- Outer face of half a door leaf, upper or lower, on a robot's cabinet. It covers the front and wraps the corner toward the side.
- Datum: robot centre; x outward, y rearward. Front plane y = −240, side plane x = 230, corner radius 55 about (175, −185).
- The other leaf meets it at x = 0, with a 2 mm gap between them.
- Behind it: two 8 mm aluminium ribs, at top and bottom of a 346 mm height, with their edge at y = −237 and 52 mm radius round the corner. Upright ABS spars at x = 9 and 170 also end at y = −237. All are bonded to it. The spars are also bonded to the leaf's inner sheet, 1.5 mm aluminium, whose near face is at y = −217.5.
- The leaf turns outward on an axis at (218, −197). The fixed side panel comes within 16.4 mm of that axis.
- Pushed and knocked by hands and boxes, indoors.
- Left and right leaves: 800 pieces a year.

With the spars and the inner sheet, the skin closes the leaf to a box against twisting, so it carries shear and is more than a cover. It also has to be smooth, tough and easy to bond to ribs and spars. 3 mm ABS sheet fills the space between them and the front plane. It is cut flat and bent hot over a form, as the shape curves in one direction only.

How far it wraps the corner is settled by the swing. A full 90° would put its edge at (230, −185), which is 17.0 mm from the axis, and it would strike the side panel. At 85° the edge is 13.8 mm from the axis and clears the panel by 2.6 mm.

The free edge stands at x = 1, half of the 2 mm gap. The skin is 346 mm high, with no holes, and alike at top and bottom. Turned over, it fits the opposite leaf, so one cut and one bending form make all 800.

The model, in CadQuery:

```python
"""Door skin."""

import math
import cadquery as cq

WIDTH = 460
DEPTH = 480
FRONT_R = 55
SIDE, END = WIDTH / 2, DEPTH / 2
WALL = 3
CORNER = (SIDE - FRONT_R, FRONT_R - END)
DOOR_GAP = 2
DOOR_WRAP = 85
SKIN_H = 346


def polar(at, radius, angle):
    return at[0] + radius * math.cos(math.radians(angle)), at[1] + radius * math.sin(math.radians(angle))


DOOR_EDGE = DOOR_GAP / 2


def make_door_skin():
    inner_r = FRONT_R - WALL
    end_angle = DOOR_WRAP - 90
    mid_angle = DOOR_WRAP / 2 - 90
    return (
        cq.Workplane("XY")
        .moveTo(DOOR_EDGE, -END)
        .lineTo(*polar(CORNER, FRONT_R, -90))
        .threePointArc(polar(CORNER, FRONT_R, mid_angle), polar(CORNER, FRONT_R, end_angle))
        .lineTo(*polar(CORNER, inner_r, end_angle))
        .threePointArc(polar(CORNER, inner_r, mid_angle), polar(CORNER, inner_r, -90))
        .lineTo(DOOR_EDGE, WALL - END)
        .close()
        .extrude(SKIN_H)
    )


result = make_door_skin()
```
